- One of these ends each side of a robot's spring balancer and lets it swing on a pin.
- Datum: the pivot's centre, with x toward the balancer.
- Pivot: a spherical plain bearing, bore 40 mm, whose outer ring is 62 mm in diameter and 22 mm wide. It is centred on the datum and must be held both ways along the pin.
- Beside the eye stand a boss face at 25 mm and a pin head of 80 mm diameter at 24 mm. Spacers of at most 49 mm diameter reach in to the bearing's inner ring from both sides.
- Balancer: an M24 thread enters 36 mm deep, behind a flat shoulder at x = 95 mm.
- Pull: 3.3 to 16.3 kN in every cycle, 19.5 kN on the end buffer.
- Dusty hall; 1,000 a year.

The pull passes from a ring to a thread, so the shape is an eye that runs into a broad neck. At 1,000 a year a sand casting gives it with little left to cut. I choose cast steel because the load pulsates on a thread.

The eye has a radius of 46 mm and is 44 mm wide, which leaves 3 and 2 mm to the boss and the pin's head. Beside the bearing the two walls have about 1,340 mm² together, so 19.5 kN puts 15 MPa on them.

The bearing's seat is bored from one side, with light interference, down to a shoulder of 56 mm. A circlip closes the other side. Both openings let the 49 mm spacers through.

The neck is faced at 95 mm and tapped M24, 41 mm deep, so the 36 mm of thread never bottoms and the shoulder seats. The stress in the thread is 19,500 / 353 = 55 MPa.

CAD program (CadQuery, mm):

```python
"""Balancer eye."""

import math
import cadquery as cq


def polar(radius, angle, centre=(0, 0)):
    return (centre[0] + radius * math.cos(math.radians(angle)), centre[1] + radius * math.sin(math.radians(angle)))


PITCH = {24: 3}
DRAFT = 1.2
STOCK = 4  # machining stock on castings
LIGHT_PRESS = 0.015
LEAD = 0.8
ROD_BEARING = (40, 62, 22)
CIRCLIP = (65, 55, 0, 2)
CIRCLIP_GROOVE_W = 2.15
EYE_R = 46
EYE_W = 44
PISTON_ROD_L = 725
ROD_THREAD = (24, PISTON_ROD_L + 6, PISTON_ROD_L + 36, 3)
BALANCER_NECK = 95

# The outline runs anticlockwise round the eye and the two corners of the neck
corner_x, corner_z, corner_r = BALANCER_NECK - 4, 22, 8
angle = math.degrees(
    math.atan2(corner_z, corner_x) + math.acos((EYE_R - corner_r) / math.hypot(corner_x, corner_z))
)

# Each half is drawn up from the parting with draft, its top edge rounded
half_body = (
    cq.Workplane("XZ")
    .moveTo(*polar(EYE_R, -angle))
    .lineTo(*polar(corner_r, -angle, (corner_x, -corner_z)))
    .threePointArc(
        polar(corner_r, -angle / 2, (corner_x, -corner_z)),
        (corner_x + corner_r, -corner_z),
    )
    .lineTo(corner_x + corner_r, corner_z)
    .threePointArc(
        polar(corner_r, angle / 2, (corner_x, corner_z)),
        polar(corner_r, angle, (corner_x, corner_z)),
    )
    .lineTo(*polar(EYE_R, angle))
    .threePointArc((-EYE_R, 0), polar(EYE_R, -angle))
    .close()
    .extrude(EYE_W / 2, taper=DRAFT)
    .faces("<Y")
    .edges()
    .fillet(5)
)
body = half_body.mirror("XZ", union=True)

# Bearing seat with its lead-in chamfer, circlip groove and shoulder
half = ROD_BEARING[2] / 2
seat_r = (ROD_BEARING[1] - LIGHT_PRESS) / 2
bore = (
    cq.Workplane("XY")
    .polyline([
        (0, -EYE_W / 2),
        (seat_r + LEAD, -EYE_W / 2),
        (seat_r, -EYE_W / 2 + LEAD),
        (seat_r, -half - CIRCLIP_GROOVE_W),
        (CIRCLIP[0] / 2, -half - CIRCLIP_GROOVE_W),
        (CIRCLIP[0] / 2, -half),
        (seat_r, -half),
        (seat_r, half),
        (56 / 2, half),
        (56 / 2, EYE_W / 2 + 0.5),
        (0, EYE_W / 2 + 0.5),
    ])
    .close()
    .revolve(360, (0, 0, 0), (0, 1, 0))
)

# Neck face
neck_face = cq.Workplane("YZ", origin=(BALANCER_NECK, 0, 0)).circle(70 / 2).extrude(STOCK + 1)

# Thread, with the drilled hole under it
thread_r = ROD_THREAD[0] / 2
core_r = (ROD_THREAD[0] - PITCH[ROD_THREAD[0]]) / 2
thread_end = BALANCER_NECK - 41
drill_end = thread_end - 2 * PITCH[ROD_THREAD[0]]
thread = (
    cq.Workplane("XY")
    .polyline([
        (drill_end - core_r * math.tan(math.radians(20)), 0),
        (drill_end, core_r),
        (thread_end, core_r),
        (thread_end, thread_r),
        (BALANCER_NECK, thread_r),
        (BALANCER_NECK, 0),
    ])
    .close()
    .revolve(360, (0, 0, 0), (1, 0, 0))
)

result = body.cut(bore).cut(neck_face).cut(thread)
```
